- A 50 V control conductor that runs the length of a plastic rail in busbar trunking.
- Rail: 2,980 mm long. The slot is 2.8 mm wide and 1.2 mm high between a 1 mm web and two retaining nibs. Below the web lies a hollow 2.8 mm wide and 5.7 mm high.
- Fixing point: a 2.9 mm hole through the web, 6 mm from the rail's joint end. The casing's end lies 8 mm beyond the rail there.
- Contacts: sprung bronze toes, 2.2 N, on the upper face 14 mm in from each end of the rail.
- The rail outgrows the conductor by several millimetres when warm. The far end must stay free, and the joint end must stay put.
- It can only be fed in lengthwise.
- Needed: 60,000 a year.

The slot suits flat copper wire of 2.5 × 1 mm, bought silvered on the reel, so nothing is plated after cutting. It is straightened, cut and bent at one end only.

The fixing has to hold the joint end without adding a part. The wire turns back round the end of the web on a 2 mm centreline radius, runs through the hollow below, and turns up into the hole. The tip stops 0.1 mm short of the web's upper face, so it can't lift the strip. The eye stands open by 14° while the strip is fed in, straight end first, and is then pressed shut.

The bend projects 3 mm beyond the rail, inside the 8 mm available. The other end finishes flush with the rail, 14 mm past the contact, so the rail can grow along it without losing the toe.

CAD program (build123d, mm):

```python
"""Bus strip. It is fed into the rail by its straight end, which stays free. The eye at the other end passes round the rail's web, and its tip is then pressed up into the web's hole.
Its origin lies at the middle of the rail's length and of the strip's thickness; the joint end is toward -X, and the contacts' face is up, toward +Z. RAIL_END and EYE_X are measured from the middle of the joint, 10 mm beyond the rail's end."""

from build123d import *

LENGTH = 3000
BUS_W = 2.5
BUS_T = 1
BUS_R = 1.5
EYE_X = 9.5
EYE_R = 2
EYE_L = 6.5
EYE_TIP = 3.4
EYE_OPEN = 14
RAIL_END = 10
RAIL_L = LENGTH - 2 * RAIL_END
BUS_L = LENGTH - RAIL_END - EYE_X
shut = True

with BuildPart() as strip:
    with BuildSketch(Plane.XZ):
        with BuildLine():
            run = Line((RAIL_L / 2, 0), (RAIL_L / 2 - BUS_L, 0))
            bow = JernArc(run @ 1, run % 1, EYE_R, 180 if shut else 180 - EYE_OPEN)
            leg = PolarLine(bow @ 1, EYE_L - BUS_R, direction=bow % 1)
            knee = JernArc(leg @ 1, leg % 1, BUS_R, 90)
            PolarLine(knee @ 1, EYE_TIP - BUS_R, direction=knee % 1)
        trace(line_width=BUS_T)
    extrude(amount=BUS_W / 2, both=True)

result = strip.part
```
